Halfway along a carton conveyor's welded frame, a cross member joins two 50 mm square top rails and carries a rail bed on which the conveyor's sides slide. Measured from its middle, the rails' inner faces are at ±417.5 mm. Its top is level with theirs and takes two welded pads, 32 mm wide, from 5 to 410 mm on each side. Four M6 screws hold the bed from below, in 12 mm sleeves 50 mm long at ±128 and ±335 mm; 6 mm dowel holes are reamed through the pads at ±390 mm after welding. A pinched carton bends the member with 0.45 kN m. The frame is powder coated and stands indoors; ten members are needed a year.

The bending moment and the flush top settle the section: 50 mm square S235 tube with a 2.5 mm wall, the same height as the rails. It is sawn square to 835 mm and welded between them.

The weakest sections are at the sleeve holes, 12.2 mm through both walls. There the section modulus is about 5,300 mm³, so 450,000 / 5,300 gives 85 MPa, well under the steel's 235 MPa. The sleeves go right through, so the bed screws clamp against them and don't crush the tube.

At ±390 mm the top wall has 7 mm holes. The reamer that finishes the pads' dowel holes runs out into them without touching the tube. A 4 mm hole in one side lets the air out while the ends are welded shut.

The model, in build123d:

```python
"""Middle cross tube."""

from build123d import *

RIGHT = (1, 0, 0)
BACK = (0, 1, 0)
FRONT = (0, -1, 0)
UP = (0, 0, 1)
DOWN = (0, 0, -1)
BOTH = (-1, 1)
STANDING = (Align.CENTER, Align.CENTER, Align.MIN)
CUT = Mode.SUBTRACT
TUBE, TUBE_R = 50, 6
TUBE_WALL = 2.5
VENT = 4  # lets the air out of each tube in welding
SLEEVE_HOLE = {6: 12.2, 8: 14.25}
FRAME_W = 935
CROSS_L = FRAME_W - 2 * TUBE
BED_BOLTS = (-335, -128, 128, 335)
DOWEL_X = 390
DOWEL_D = 6


def at(origin, z=UP, x=None, side=1):
    """A place with its Z and X directions; side -1 gives its twin on the left."""
    flip = lambda v: Vector(side * Vector(v).X, Vector(v).Y, Vector(v).Z)
    x = x or (BACK if abs(Vector(z).X) > 0.7 else RIGHT)
    across = Vector(x) - Vector(z) * Vector(x).dot(Vector(z))
    return Plane(flip(origin), flip(across), flip(z)).location


def boss(d, spots, length, way=UP, mode=Mode.ADD):
    with Locations(*[at(spot, way) for spot in spots]):
        Cylinder(d / 2, length, align=STANDING, mode=mode)


def drill(d, spots, depth, way=DOWN):
    boss(d, spots, depth, way, CUT)


def outline(corners, plane=Plane.XY):
    """A face through corners (u, v) or (u, v, radius)."""
    with BuildSketch(mode=Mode.PRIVATE) as sketch:
        Polygon(*[c[:2] for c in corners], align=None)
        for u, v, radius in (c for c in corners if len(c) == 3):
            fillet(sketch.vertices().sort_by_distance((u, v, 0))[0], radius)
    return plane * sketch.sketch.face()


def prism(corners, start, end, plane=Plane.XY, mode=Mode.ADD):
    extrude(outline(corners, plane.offset(start)), end - start, dir=plane.z_dir, mode=mode)


def oblong(u0, u1, v0, v1, radius):
    return [(u0, v0, radius), (u1, v0, radius), (u1, v1, radius), (u0, v1, radius)]


def tube(length, mitres=()):
    """Square tube along X, vented on +Y; a mitred end is longest on -Y."""
    half = TUBE / 2
    prism(oblong(-half, half, -half, half, TUBE_R), -length / 2, length / 2, Plane.YZ)
    room = half - TUBE_WALL
    prism(oblong(-room, room, -room, room, TUBE_R - TUBE_WALL), -length / 2, length / 2, Plane.YZ, CUT)
    for end in mitres:
        tip = length / 2 + half
        prism([(end * tip, -TUBE), (end * tip, TUBE), (end * (tip - 2 * TUBE), TUBE)], -TUBE, TUBE, mode=CUT)
    drill(VENT, [(0, half, 0)], TUBE_WALL, FRONT)


def sleeve_holes(size, spots, way=DOWN):
    drill(SLEEVE_HOLE[size], spots, TUBE, way)


def bed_holes():
    sleeve_holes(6, [(x, 0, TUBE / 2) for x in BED_BOLTS])
    drill(DOWEL_D + 1, [(k * DOWEL_X, 0, TUBE / 2) for k in BOTH], TUBE_WALL)  # the reamer runs out here


with BuildPart() as part:
    tube(CROSS_L)
    bed_holes()

result = part.part
```
